A flat pillar carries a robot's shelf on a metal core. Two shells enclose the core and meet at its middle plane; this one faces the robot's centre. Sizes in mm, x back and y up from a datum at the foot.

- The pillar stands 466 high between deck and shelf.
- Core: 12 thick; x = 31 to 317 at the foot, 147 to 313 at the head, 32 wide at its waist, 313 up. Its front edge is an arc of radius 993 about (1024, 0).
- 4 mm dowels at (70, 50) and (180, 425) reach 10 from the middle plane.
- A light strip, 12 wide and 10 deep, runs up the pillar's front edge, centred on the middle plane and half sunk.
- A 6 mm and a 4 mm cable rise ahead of the core and leave towards the robot's centre just below the shelf.
- The core takes the shelf's load. The shell is handled, and wiped daily.
- 25 a year.

With the load in the core, the shell only has to enclose, locate and look tidy. It is routed from 12 mm ABS sheet. Every pocket opens to the joint face, so one set-up cuts it all and the visible face stays as the sheet came.

A 6 mm recess takes half the core and leaves a 6 mm wall. The rim round it is the glue face: 7 mm wide at the back and 11 mm at the front. Half of the light's groove, 5 mm deep, takes part of the front rim and leaves 6 mm to bond. Between that rim and the core a way 16 mm wide stays free for the cables. They leave by a slanting notch in the head, 16 mm wide and 44 mm long, cut right through.

The dowel holes are 4.1 mm wide and 10.3 mm deep, so the dowels neither bind nor bottom, and 1.7 mm of plastic hides them.

The model, in OpenSCAD:

```openscad
// Left inner shell.

$fn = 96;
NOSE_FN = 1440;  // facets of the large circles about the nose centre
BEND_STEPS = 48;
eps = 0.01;

PILLAR_H = 466;
SHELL_T = 12;
NOSE_X = 4;
NOSE_R = 1020;  // the lit edge is one arc, upright at the foot
PILLAR_BACK = [[320, PILLAR_H, 0], [320, 412, 50], [145, 383, 120], [100, 240, 280], [100, 72, 112], [296, 40, 90], [326, 0, 0]];  // x, y, bend radius
STRIP_W = 12;
STRIP_SUNK = 5;
CORE_T = 12;  // core and cable way
RIM_FRONT = 11;
RIM_BACK = 7;
DOWELS = [[70, 50], [180, 425]];
DOWEL_HOLE = [4.1, 10.3];  // diameter, depth
CABLE_EXIT = [129, 44, 16];  // notch at the head of the inner shell: place, depth, width

function xy(p) = [p[0], p[1]];
function unit(v) = v / norm(v);

// Points of the arc of radius r that rounds corner b between a and c.
function bend(a, b, c, r) =
    let (
        u = unit(a - b),
        v = unit(c - b),
        half = acos(u * v) / 2,
        centre = b + unit(u + v) * r / sin(half),
        from = b + u * r / tan(half) - centre,
        start = atan2(from[1], from[0]),
        sweep = sign(cross(b - a, c - b)) * (180 - 2 * half)
    )
    [for (i = [0 : BEND_STEPS])
        let (t = start + sweep * i / BEND_STEPS)
        centre + r * [cos(t), sin(t)]];

// Part of a ring about z.
module band(inner, outer, z0, z1, start, angle) {
    rotate([0, 0, start])
        rotate_extrude(angle = angle, $fn = NOSE_FN)
            translate([inner, z0])
                square([outer - inner, z1 - z0]);
}

// The pillar's outline, drawn in from its lit edge by front and from its
// C-shaped edge by back, and run on beyond its foot and head.
module pillar_area(front, back, beyond = 0) {
    last = len(PILLAR_BACK) - 1;
    head = PILLAR_BACK[0];
    foot = PILLAR_BACK[last];
    top = [head[0], 2 * head[1]];
    low = [2 * foot[0] - PILLAR_BACK[last - 1][0], -PILLAR_BACK[last - 1][1]];
    line = [top, for (i = [1 : last - 1]) xy(PILLAR_BACK[i]), low];

    intersection() {
        offset(delta = -back)
            polygon([
                top,
                for (i = [1 : last - 1])
                    each bend(line[i - 1], line[i], line[i + 1], PILLAR_BACK[i][2]),
                low,
                [-50, low[1]],
                [-50, top[1]]
            ]);
        translate([NOSE_X + NOSE_R, 0])
            circle(NOSE_R - front, $fn = NOSE_FN);
        translate([0, -beyond])
            square([NOSE_R, PILLAR_H + 2 * beyond]);
    }
}

module cable_exit() {
    reach = CABLE_EXIT[1] - CABLE_EXIT[2] / 2;
    translate([CABLE_EXIT[0] + CABLE_EXIT[2] / 2, PILLAR_H])
        rotate(90 - asin(PILLAR_H / NOSE_R))
            hull()
                for (x = [-reach, reach])
                    translate([x, 0])
                        circle(d = CABLE_EXIT[2]);
}

difference() {
    translate([0, 0, -SHELL_T])
        linear_extrude(SHELL_T)
            pillar_area(0, 0);

    translate([0, 0, -CORE_T / 2])
        linear_extrude(CORE_T / 2 + eps)
            pillar_area(RIM_FRONT, RIM_BACK, eps);

    // half of the 12 x 5 groove for the light strip
    translate([NOSE_X + NOSE_R, 0, 0])
        band(NOSE_R - STRIP_SUNK, NOSE_R + 5, -STRIP_W / 2, 1, 145, 40);

    for (p = DOWELS)
        translate([p[0], p[1], -DOWEL_HOLE[1]])
            cylinder(d = DOWEL_HOLE[0], h = DOWEL_HOLE[1] + eps);

    translate([0, 0, -SHELL_T - eps])
        linear_extrude(SHELL_T + 2 * eps)
            cable_exit();
}
```
